Design the shaft that swings a forming tool against hot glass on a lathe. Distances are from the gearbox's front face.

The gearbox's own 16 mm output shaft ends at 40 mm. A coupling of 16 mm bore spans 18 to 64 mm and drives our shaft through a standard key, 5 mm wide and 16 mm long, centred at 53 mm. A ball bearing of 16 mm bore lies from 144 to 155 mm. Two 16 mm split clamps, centred at 327 and 369 mm, carry the tool's arm by friction, and users may want to set the arm further out.

The tool presses at 325 mm, normally with 20 N. If the motor stalls it reaches 95 N, with 23 N m of torque. Collars are fixed anywhere along the shaft with screws. Quantity: 20 yearly.

Coupling, bearing and clamps all have 16 mm bores, so a plain shaft without steps fits them all. Ground, hardened shafting comes at that size and needs no turning on its diameter. Its hard skin also resists marking by the collar screws.

The shaft is 380 mm long. It starts 1 mm clear of the gearbox's shaft and runs 44 mm past the outer clamp, which is the room for setting the arm further out.

In a stall, 95 N acts 175 mm beyond the bearing and bends the shaft at 41 MPa. The 23 N m twists it at 29 MPa. Both are low for this steel.

The only cut feature is the key seat, 3 mm deep and centred 12 mm from the end. At 23 N m the key's 11 mm straight flank sees about 100 MPa. Both ends are faced and chamfered 0.8 mm, so they enter the bearing easily.

The model, in build123d:

```python
"""Tool shaft, along z from its end in the coupling, which lies 41 mm from the gearbox's front face."""

from build123d import *

TOOL_SHAFT_D, TOOL_SHAFT_FROM, TOOL_SHAFT_L = 16, 41, 380
KEY_W = 5
KEY_L = 16
KEY_SEAT = 5
KEY_AT = (30, 53)
EDGE = 0.5
X = Vector(1, 0, 0)
Z = Vector(0, 0, 1)


def half_section(points):
    """The (radius, z) outline of a round piece, to revolve."""
    with BuildSketch(Plane.XZ) as sketch:
        Polygon(*points, align=None)
    return sketch.sketch


def stepped(steps, start=0, edge=EDGE):
    """(radius, z) along steps of (diameter, length), with both ends chamfered; a bore takes a negative edge."""
    points, z = [], start
    for d, length in steps:
        points += [(d / 2, z), (d / 2, z + length)]
        z += length
    (r0, z0), (r1, z1) = points[0], points[-1]
    return [(r0 - edge, z0), (r0, z0 + abs(edge)), *points[1:-1], (r1, z1 - abs(edge)), (r1 - edge, z1)]


def contour(outside, inside=None):
    """The half section between an outside and a bore, or the axis."""
    return half_section([*outside, *(inside or [(0, outside[0][1]), (0, outside[-1][1])])[::-1]])


def key_seat(z, floor=KEY_SEAT):
    with BuildSketch(Plane(origin=(floor, 0, z), x_dir=Z, z_dir=X)) as slot:
        SlotOverall(KEY_L, KEY_W)
    return slot.sketch


TOOL_SHAFT_OUTSIDE = stepped([(TOOL_SHAFT_D, TOOL_SHAFT_L)], edge=0.8)
TOOL_SHAFT_KEY = KEY_AT[1] - TOOL_SHAFT_FROM

with BuildPart() as shaft:
    revolve(contour(TOOL_SHAFT_OUTSIDE), Axis.Z)
    extrude(key_seat(TOOL_SHAFT_KEY), amount=KEY_W, mode=Mode.SUBTRACT)

result = shaft.part
```
